In a robot's leg joint, a U-shaped aluminium fork straddles a servo. One ear is driven; the other turns on a fixed acetal journal. This part keeps the aluminium off the journal.

- Ear: 2 mm thick, with a laser-cut bore of 9.5 mm whose size scatters a little.
- Journal: 7.7 mm diameter. It runs from 1 mm inside the ear's inner face to 2.4 mm beyond that face, where an 11 mm flange begins.
- The servo's case lies 1.5 mm from the ear's inner face.
- Radial load: 43 N, with slow swings to and fro.
- It must stay in the ear when the joint is taken apart, and go in from the inner side by hand press.
- No lubrication; dry rooms.
- Needed: 7,200 a year.

The part has to line a rough bore and stay there, so it is a flanged collar pressed into the ear. PA6 runs dry against acetal, and 7,200 a year justify a small injection mould.

The bore is 8 mm, 0.3 mm over the journal before pressing. The collar's 0.05 mm of interference closes it to about 0.25 mm of play, and the ribs push the thin wall in a little further, so the first mouldings must be pressed into ears and tried on a 7.7 mm pin. The collar is as long as the ear is thick, 2 mm, and with the 0.7 mm flange the bearing length is 2.7 mm: 43 N / (7.7 x 2.7) = 2 MPa.

The collar measures 9.55 mm, only 0.05 mm over the bore. Six small ribs stand 0.2 mm proud of the bore's wall and crush as they go in, so they still grip where the laser has cut large. A 45° lead-in at the tip starts the collar straight.

The flange, 13 mm across, stops the collar at the right depth and leaves 0.8 mm to the servo's case. The mould parts under this flange.

CAD program (OpenSCAD, mm):

```openscad
// Pivot washer. Its ribbed collar is pressed into the fork's undriven ear from inside, and lines the bore that turns on the journal.

$fn = 96;

SHEET = 2;
FORK_BORE = 9.5;  // takes the pivot washer's collar
WASHER_D = 13;
WASHER_BORE = 8;
WASHER_THICK = 0.7;
COLLAR_D = FORK_BORE + 0.05;
// on the collar; they still grip where the laser cuts a bore large
RIBS = 6;
RIB_R = 0.4;
RIB_CRUSH = 0.2;
CHAMFER = 0.3;
eps = 0.01;

tip = COLLAR_D / 2 - 0.3;

module collar() {
    translate([0, 0, -SHEET])
        intersection() {
            linear_extrude(SHEET + eps) {
                circle(COLLAR_D / 2);
                for (i = [0 : RIBS - 1])
                    rotate(i * 360 / RIBS)
                        translate([FORK_BORE / 2 + RIB_CRUSH - RIB_R, 0])
                            circle(RIB_R);
            }
            cylinder(h = SHEET + eps, r1 = tip, r2 = tip + SHEET + eps);  // lead-in
        }
}

module flange() {
    r = WASHER_D / 2;
    rotate_extrude()
        polygon([
            [0, 0],
            [r, 0],
            [r, WASHER_THICK - CHAMFER],
            [r - CHAMFER, WASHER_THICK],
            [0, WASHER_THICK]
        ]);
}

difference() {
    union() {
        collar();
        flange();
    }
    translate([0, 0, -SHEET - 1])
        cylinder(h = SHEET + WASHER_THICK + 2, d = WASHER_BORE);
}
```
